Each narrow belt of a panel conveyor turns at its tail on a 100 mm pulley, and a pair of these parts, one on each side, holds the pulley's fixed 25 mm axle. With the axle's middle position as datum and x towards the conveyor, a box rail 50 wide and 80 high starts at x = 70, centred on the axle's height; a 50 mm square bearer starts there too, its top 58.5 mm below the axle. The belt returns between rail and bearer and pulls the axle with up to 1,000 N, shared by the pair; the axle must move 12 mm either way to tighten it. Panels pass 53 mm above the axle, and the yearly number is 192.

Tightening and holding can be done by one plate. It is 12 mm S235, laser cut, and welds to the sides of rail and bearer, so the two plates stand 50 mm apart with the pulley between them.

The axle lies in a slot 25.3 mm high and 49.3 long, which gives the 12 mm each way. A 6.6 mm hole drilled into the nose's edge takes an M6 screw that draws the axle outwards. With 12 mm of thickness, the 10 mm screw head bears fully on the edge.

The bar left ahead of the slot is 12.35 mm deep. Taken as a simple beam across the slot, with the hole deducted, it sees about 23 MPa from its 500 N.

The plate reaches 130 mm along the rail for a long weld. It comes down to the bearer only where that begins, and its top stays 14 mm under the belt.

The part in FreeCAD (millimetres):

```python
"""Tail cheek."""

import FreeCAD as App
import Part
from FreeCAD import Vector

CLEAR = {3: 3.4, 4: 4.5, 5: 5.5, 6: 6.6, 8: 9, 10: 11, 12: 13.5, 16: 17.5, 20: 22}
EAST = Vector(1, 0, 0)
LINE_SHAFT_D = 25
RAIL_INSET = 70
CHEEK_HALF = 36
SIDE_T = 12
TAKE_UP = 12


def cheek_outline(nose):
    """It holds the rail and, below the belt's return run, the bearer."""
    return [(-nose, -CHEEK_HALF), (40, -CHEEK_HALF), (RAIL_INSET, -98), (200, -98), (200, CHEEK_HALF), (-nose, CHEEK_HALF)]


def slot(length, d, height):
    """A slot along x, centred on the origin, with its length between the end centres."""
    x, r = length / 2, d / 2
    wire = Part.Wire([
        Part.LineSegment(Vector(-x, -r, 0), Vector(x, -r, 0)).toShape(),
        Part.Arc(Vector(x, -r, 0), Vector(x + r, 0, 0), Vector(x, r, 0)).toShape(),
        Part.LineSegment(Vector(x, r, 0), Vector(-x, r, 0)).toShape(),
        Part.Arc(Vector(-x, r, 0), Vector(-x - r, 0, 0), Vector(-x, -r, 0)).toShape(),
    ])
    return Part.Face(wire).extrude(Vector(0, 0, height))


TAIL_NOSE = LINE_SHAFT_D / 2 + TAKE_UP + 12.5

points = [Vector(x, y, 0) for x, y in cheek_outline(TAIL_NOSE)]
cheek = Part.Face(Part.makePolygon(points + points[:1])).extrude(Vector(0, 0, SIDE_T))
cheek = cheek.cut(slot(2 * TAKE_UP, LINE_SHAFT_D + 0.3, SIDE_T))
cheek = cheek.cut(Part.makeCylinder(CLEAR[6] / 2, 20, Vector(-TAIL_NOSE, 0, SIDE_T / 2), EAST))

result = cheek
Part.show(result)
```
